A circuit breaker's steel main shaft turns 29° in about 30 ms at each closing or opening, and its 13.85 mm journals need a bearing in each of two side plates, which are painted sheet 2.5 mm thick with a 17 mm hole. One bearing design has to fit both, put in from the left each time. Counted from the left face of each plate, the shaft's shoulder stands 8.2 mm to the right at the left plate, and 1.2 mm to the left at the right plate. If one pole jams, its link pushes the shaft with 1,040 N while the mechanism lifts it with 350 N at right angles. The bearings are greased at assembly, work indoors, and number 8,000 a year.

One bearing can take no more than √(1,040² + 350²) = 1.1 kN. The bare sheet would carry that on 14 × 2.5 mm, at 31 MPa on a cut edge. A bush 9 mm long brings it down to 1,100 / (14 × 9) = 9 MPa, which greased brass bears easily at such short swings.

The two shoulders set the lengths. The body is 8 mm long and the flange 1 mm thick, so each leaves 0.2 mm to the shoulder it faces, and the same bush fits both plates. The 19.5 mm flange stops the bush against the sheet as it is pressed in.

The outside is 0.03 mm larger than the 17 mm hole, for a press fit. The 14 mm bore is 0.15 mm larger than the journal: room for plating on the shaft, and for a bore that closes slightly in pressing. C360 is free-cutting, so the bush is turned and reamed from bar and needs no finish.

CAD program (OpenSCAD, mm):

```openscad
// Shaft bush.

$fn = 96;

PRESS = 0.03;
BUSH_FLANGE = 1;
SHAFT_JOURNAL = 14;
SHAFT_BUSH_D = 17;
SHAFT_BUSH_L = 8;

// The flange rises from z = 0, the bush hangs below it.
module flanged_bush(bore, outside, length, flange, flange_t, lead_in = 0.3) {
    r = (outside + PRESS) / 2;
    rotate_extrude()
        polygon([
            [bore / 2, -length],
            [r - lead_in, -length],
            [r, -length + lead_in],
            [r, 0],
            [flange / 2, 0],
            [flange / 2, flange_t - lead_in],
            [flange / 2 - lead_in, flange_t],
            [bore / 2, flange_t]
        ]);
}

flanged_bush(SHAFT_JOURNAL, SHAFT_BUSH_D, SHAFT_BUSH_L, 19.5, BUSH_FLANGE);
```
